One turn of this part gives a terminal crimper one stroke. It fits over a gear motor's shaft and moves a push rod to and fro by 9 mm. Positions are left or right of the rod's middle plane.

- **Motor shaft:** 18 mm, entering from the left and ending 4 mm to the right. Key 6 × 6 × 25 mm, centred 11 mm left. The gearhead's boss ends 31 mm left.
- **Main bearings:** two 6006, 30 × 55 × 13 mm, their inner faces 9 mm either side. The inner rings are 38 mm outside.
- **Rod bearing:** needle bearing 45 × 52 × 16 mm without an inner ring, centred, fitted from the side.
- **Switch cam:** 30 mm bore, 9 mm thick, centred 29 mm left, turned by hand to set it. A recess in its left face, 36 mm across and 3 mm deep, clears the gearhead's 34 mm boss, so the bore itself is 6 mm long.
- **Load:** rod thrust 6.5 kN, about 12 kN in a jam. Torque 22 N m rated, 34 at pull-out, 41 on mains 10% high.
- **Speed:** 33 rpm, 600 strokes an hour.
- **Quantity:** 1,500 a year.

The needles run directly on this part, so its surface must be as hard as a bearing ring. 16MnCr5, case-hardened to 60 HRC, gives that over a tough core. The part is turned, with the sheave cut in offset jaws, the keyway broached, and seats and race ground.

A throw of 4.5 mm gives the 9 mm stroke. Shoulders 33.5 mm in diameter and 18 mm apart place the main bearings. To enclose them, the sheave needs at least 33.5 + 2 × 4.5 = 42.5 mm. At 45 mm it does, so the needle bearing slips on over journal and shoulder.

The journals are 30.012 mm for a press fit, with grinding reliefs beside the shoulders. On the left a 29.97 mm seat carries the cam; being smaller, it lets the bearing pass. It ends 30.5 mm out, 0.5 mm short of the gearhead's boss.

The key sees 41,000 / 9 = 4.6 kN on about 2.5 × 19 mm, or 96 N/mm², at the highest torque.

CAD program (CadQuery, mm):

```python
"""Eccentric."""

import cadquery as cq

PIN_LEAD = 0.4
SLIP = 0.03
THROW = 4.5
JOURNAL_D = 30
BEARING_W = 13
BEARING_IN = 9
BEARING_PRESS = 0.012
JOURNAL_END, JOURNAL_RELIEF, SHOULDER_D, SHEAVE_PLAY = BEARING_IN + BEARING_W, (29.2, 2), 33.5, 0.01
SEAT_LEAD = 0.6
SHEAVE_D = 45
STRAP_W = 16
ECCENTRIC_END, QUENCH_R = -30.5, 0.5
SHAFT_D = 18
KEY_W = 6
KEY_RISE = 2.8


def plain_pin(d, length, lead=PIN_LEAD):
    return cq.Workplane().cylinder(length, d / 2).edges("%CIRCLE").chamfer(lead)


def make_rod(d, length, lead):
    return plain_pin(d, length, lead).translate((0, 0, length / 2))


root, width = JOURNAL_RELIEF
relief_x, relief_z = (root + width) / 2, BEARING_IN + width / 2
reliefs = (  # grinding reliefs
    cq.Workplane("XZ")
    .placeSketch(
        cq.Sketch()
        .push([(relief_x, -relief_z), (relief_x, relief_z)])
        .rect(width, width)
        .reset()
        .vertices()
        .fillet(QUENCH_R)
    )
    .revolve(360, (0, 0, 0), (0, 1, 0))
)

# the bearing slips over the cam's seat
seat = make_rod(
    JOURNAL_D - SLIP, -ECCENTRIC_END - JOURNAL_END + 2 * SEAT_LEAD, SEAT_LEAD
).translate((0, 0, ECCENTRIC_END))

# the corners where the sheave meets the shoulder
corner_r, corner_z = SHOULDER_D / 2 + 0.1, STRAP_W / 2 + 0.1
corners = cq.selectors.BoxSelector(
    (-corner_r, -corner_r, -corner_z), (corner_r, corner_r, corner_z), boundingbox=True
)

bore = cq.Workplane().cylinder(-2 * ECCENTRIC_END, SHAFT_D / 2)
keyway = (
    cq.Workplane()
    .box(SHAFT_D / 2 + KEY_RISE, KEY_W, -2 * ECCENTRIC_END, centered=(False, True, True))
    .edges("|Z and >X")
    .fillet(QUENCH_R)
)

eccentric = (
    plain_pin(JOURNAL_D + BEARING_PRESS, 2 * JOURNAL_END, SEAT_LEAD)
    .cut(reliefs)
    .union(seat)
    .union(cq.Workplane().cylinder(2 * BEARING_IN, SHOULDER_D / 2))
    .union(plain_pin(SHEAVE_D - SHEAVE_PLAY, STRAP_W, SEAT_LEAD).translate((THROW, 0, 0)))
    .edges(corners)
    .fillet(QUENCH_R)
    .cut(bore.union(keyway))
)

result = eccentric
```
